The battery of a small walking robot stands upright in its torso, and it mustn't rattle or take hard knocks. Two cushions hold its back, one near each end, so 400 a year are needed.

Measure from the inner face of the torso's rear wall, to which the cushion is fixed; that wall is flat here. The battery is 14.5 mm wide and 55 mm high, with rounded corners. It slides in from the front, and once the front cover is on, its back is 6 mm from the wall. The cover has firm ribs that hold it there.

It weighs 48 g. In a fall, expect 12 N on each cushion. The pack is warm after use and swells a little with age. Owners take it out for every charge.

The cushion has to press on the pack when the cover is shut and still give way when the pack swells, so it's soft foam. A laser cuts the profile from a 10 mm sheet without tools.

It's a cradle, 21 mm wide and 14 deep. The floor of its notch is 8 mm thick, and the closed cover pushes the pack to 6 mm from the wall. That squeezes the foam by 2 mm, a quarter of its thickness, and takes up all play fore and aft.

The notch is 14 mm wide for a 14.5 mm pack, so its two arms grip lightly at the sides. They are 3.5 mm thick. Their mouth opens by 1 mm on each side over the first 2 mm, so that the pack finds its way in at every change. The flat of the back, 20 × 10 mm between its rounded edges, takes double-sided tape.

The part in CadQuery (millimetres):

```python
"""Battery pad."""

import cadquery as cq

PAD, PAD_NOTCH, PAD_LEAD_IN = (21, 14, 10), (14, 6), 1  # a cradle, free size: the closed front cover pushes the pack 2 into its floor

inner, floor = PAD_NOTCH[0] / 2, PAD[1] - PAD_NOTCH[1]

notch = (
    cq.Workplane("XY")
    .polyline([
        (inner, floor),
        (inner, PAD[1] - 2 * PAD_LEAD_IN),
        (inner + PAD_LEAD_IN, PAD[1]),
        (-inner - PAD_LEAD_IN, PAD[1]),
        (-inner, PAD[1] - 2 * PAD_LEAD_IN),
        (-inner, floor),
    ])
    .close()
    .extrude(PAD[2])
    .edges("|Z").edges("<Y").fillet(1)
)

pad = (
    cq.Workplane("XY")
    .box(*PAD, centered=(True, False, False))
    .edges("|Z").edges("<Y").fillet(0.5)
    .edges("|Z").edges(">Y").fillet(1)
    .cut(notch)
)

result = pad
```
